At the rear of a welding robot's elbow, three M12 × 1 panel sockets for the wire feeder need a mount that also closes the housing beside the round rear cover. From the forearm axis, with x up and y to the side, the housing's face is a ring of 86 mm radius with a lobe 124 mm wide that reaches y = −151. The rear cover's rim seals from 73 mm radius outward, and its seven M4 screws pass through on a 160 mm circle, every 45° except towards the lobe. A fixed cable guard inside reaches 67 mm from the axis and lies in this piece's plane. The lobe's wiring opening spans x = ±48 and ends at y = −146. There is a gasket on each side; the loads are hand forces on plugs, among dust and splashes. We build 400 robots a year.

One flat plate can serve as both the ring under the rear cover and the socket panel, so a single outline seals both. I laser cut it from 3 mm DC01, with the socket holes at their core size of 11 mm, tumble it, tap those holes M12 × 1 and powder coat it with the threads plugged, since powder would clog them. Three millimetres give the sockets three full turns of M12 × 1 thread, so they need no nuts inside.

The ring is 87 mm in radius, 1 mm past the housing, with a 140 mm opening. That clears the cable guard by about 3 mm and backs the cover's sealing rim.

The lobe is 122 mm wide and ends at y = −151, just within the housing. The sockets stand in a row at y = −139, 35 mm apart, over the wiring opening. The cover's screws do not reach the lobe, so two M4 screws at (±54, −138) press its gasket; they also hold the plate while the rear cover is off. Hollow 9 mm radii join lobe and ring.

The model, in FreeCAD:

```python
"""Socket plate."""

import math
import FreeCAD as App
import Part
from FreeCAD import Vector


def polar(r, angle, x=0, y=0):
    return x + r * math.cos(math.radians(angle)), y + r * math.sin(math.radians(angle))


def ring(pcd, count, start=0):
    return [polar(pcd / 2, start + 360 * k / count) for k in range(count)]


def arcs(circles):
    """An outline is drawn like a belt round circles (x, y, r), counter-clockwise; a negative r is hollow.
    Gives each circle's arc as (centre, r, angle at its start, sweep); straight lines join the arcs."""
    normals = []
    for (x0, y0, r0), (x1, y1, r1) in zip(circles, circles[1:] + circles[:1]):
        normals.append(math.degrees(math.atan2(y1 - y0, x1 - x0) + math.asin((r0 - r1) / math.hypot(x1 - x0, y1 - y0))) - 90)
    return [((x, y), r, normals[k - 1], (normals[k] - normals[k - 1]) % 360 - 360 * (r < 0)) for k, (x, y, r) in enumerate(circles)]


def outline(circles):
    bends = [[Vector(*polar(r, start + sweep * t, *centre), 0) for t in (0, 0.5, 1)] for centre, r, start, sweep in arcs(circles)]
    edges = []
    for a, b in zip(bends, bends[1:] + bends[:1]):
        edges += [Part.Arc(*a).toShape(), Part.LineSegment(a[2], b[0]).toShape()]
    return Part.Wire(edges)


CLEARANCE = {4: 4.5}

REAR_PLATE_THICK = 3
REAR_PLATE = [(0, 0, 87), (-70, -68, -9), (-53, -143, 8), (53, -143, 8), (70, -68, -9)]
FEEDER_SOCKETS = [(x, -139) for x in (-38, -3, 32)]
REAR_SCREWS = ring(160, 8, -90)[1:]
LOBE_SCREWS = [(-54, -138), (54, -138)]
REAR_PLATE_HOLES = [(REAR_SCREWS, CLEARANCE[4]), (LOBE_SCREWS, CLEARANCE[4]), (FEEDER_SOCKETS, 12)]
REAR_PLATE_CUTOUTS = [(0, 0, 70)]

thick = REAR_PLATE_THICK

piece = Part.Face(outline(REAR_PLATE)).extrude(Vector(0, 0, thick))
cutters = [Part.makeCylinder(r, thick + 2, Vector(x, y, -1)) for x, y, r in REAR_PLATE_CUTOUTS]
for points, d in REAR_PLATE_HOLES:
    cutters += [Part.makeCylinder(d / 2, thick + 2, Vector(x, y, -1)) for x, y in points]

result = piece.cut(cutters)
Part.show(result)
```
